The front axle of our cart is a flat steel beam that rocks 2 degrees each way about a pin running fore and aft. I need the piece that carries the pin's bearings on top of the beam.

Take the beam's top face as datum. The pin's axis lies 11.1 mm above it, over the beam's centre. Two flanged plastic bushes, 12 mm bore, 14 mm outside and 11 mm long under a 20 x 1 mm flange, are pressed in from front and rear. They run between two bracket legs 55 mm apart inside, with 1 mm of end play in total. The beam is 50 mm wide there and has four M6 threads, 30 mm apart across the cart and 28 mm along it. The bracket's crown is 51 mm above the beam.

The pin carries up to 500 N, and mat joints tilt the beam fore and aft with 22 N m. Sixty a year, indoors.

Legs 55 mm apart, less two 1 mm flanges and 1 mm of play, leave 52 mm for the length. The axis height of 11.1 mm suits a bar 22.225 mm thick with the bore at its middle, so I take aluminium flat bar of 44.45 x 22.225 mm and saw it to length. The bar's own faces serve as they are, and no side needs milling.

One 14 mm bore runs right through, reamed H7, so both bushes lie in line. Each mouth has a 0.5 mm chamfer to start the bush without shaving it.

Four 6.6 mm holes on 30 x 28 mm take screws from above into the beam. They leave 4.7 mm of metal to the bore and 3.9 mm to the outside. Above and below the bore, 4.1 mm remains. The loads are small for this: the 22 N m tilt puts about 520 N on each bush, 42 mm apart, and half of the pin's 500 N adds 250 N to that on one of them. This makes 770 N, or 5.4 MPa over 12 x 12 mm.

The model, in build123d:

```python
"""Pivot block. The origin is its centre, on the pin's axis and 11.1 above the beam's top face; x runs across the cart, y to the rear and z up."""

from build123d import *

SIDES = (1, -1)  # left, right
ENDS = (-1, 1)  # front, rear
CLEAR = {3: 3.4, 4: 4.5, 5: 5.5, 6: 6.6, 8: 9}  # ISO 273 medium
BLOCK, BLOCK_SCREW_PITCH = (44.45, 52, 22.225), (30, 28)
BUSH_D = 14
LEAD_IN = 0.5


def grid(pitch, centre=(0, 0)):
    """The four corners of a rectangular hole pattern."""
    return [(centre[0] + a * pitch[0] / 2, centre[1] + b * pitch[1] / 2) for a in SIDES for b in ENDS]


with BuildPart() as block:
    Box(*BLOCK)
    with Locations(*[Location((0, e * BLOCK[1] / 2, 0), (-e * 90, 0, 0)) for e in ENDS]):
        CounterSinkHole(BUSH_D / 2, BUSH_D / 2 + LEAD_IN, counter_sink_angle=90)
    with Locations(*grid(BLOCK_SCREW_PITCH)):
        Hole(CLEAR[6] / 2)

result = block.part
```
